We need a hub that joins a sheet-metal impeller to the fan shaft inside an oven. Air there reaches 400 °C, and the fan runs at 1,400 rpm with up to 0.25 N m.

Measured back from the shaft's free end:
- the shaft is 7.98 mm in diameter, with a flat 0.6 mm deep and 6 mm long, centred at 8 mm
- the impeller is a 1 mm stainless 304 disc with a 12.2 mm centre hole, between 17 and 18 mm; it stays on the hub for good
- the oven's rear wall is at 26 mm

The impeller's paddles start 34 mm from the axis. The hub must come off the shaft from the front for service, and must not creep along it. 1,000 a year.

At 400 °C glue and plastic are out, and the disc is to stay on for good, so the hub is of the same stainless 304 and is welded to it. It is a round part with one cross hole: turned from bar, bored to 8 mm and tapped.

A 12 mm spigot centres the disc. It stands 2 mm out behind, which gives the weld an edge and still leaves 6 mm to the oven wall. The spigot's wall is only 2 mm thick, and the weld can draw the bore in by more than its 0.02 mm of play on the shaft, so the bore is reamed to 8 mm again after welding. The 20 mm body forms a shoulder against the disc and ends flush with the shaft.

An M4 set screw, 8 mm from the shaft's end, stands in the flat. At 0.25 N m the flat turns against the edge of the screw's 2.5 mm tip and pushes it outward with up to 0.25 / 0.00125 = 200 N, only 23 N/mm² in an M4 screw, and the short flat stops any creep. The 6 mm wall takes a 6 mm screw without letting it stand proud. The screw is stainless too, and goes in with nickel anti-seize paste; dry, it could seize in the hot thread and keep the hub on the shaft. Small chamfers break the edges of its front end.

The model, in CadQuery:

```python
"""Impeller hub. The origin is on the axis at the disc's rear face, 18 mm behind the shaft's free end; z points toward that end."""

import cadquery as cq

HUB_PROFILE = ((4, -2), (6, -2), (6, 1), (10, 1), (10, 17.6), (9.6, 18), (4.4, 18), (4, 17.6))
HUB_HOLE = (10, 0, 10)  # tapped through to the bore, along -X
HUB_HOLE_D = 4
HUB_HOLE_DEPTH = 7

# (radius, z) points about Z
hub = cq.Workplane("XZ").polyline(HUB_PROFILE).close().revolve(360, (0, 0), (0, 1))

hole = (
    cq.Workplane("YZ", origin=HUB_HOLE)
    .workplane(offset=1)
    .circle(HUB_HOLE_D / 2)
    .extrude(-(HUB_HOLE_DEPTH + 1))
)

result = hub.cut(hole)
```
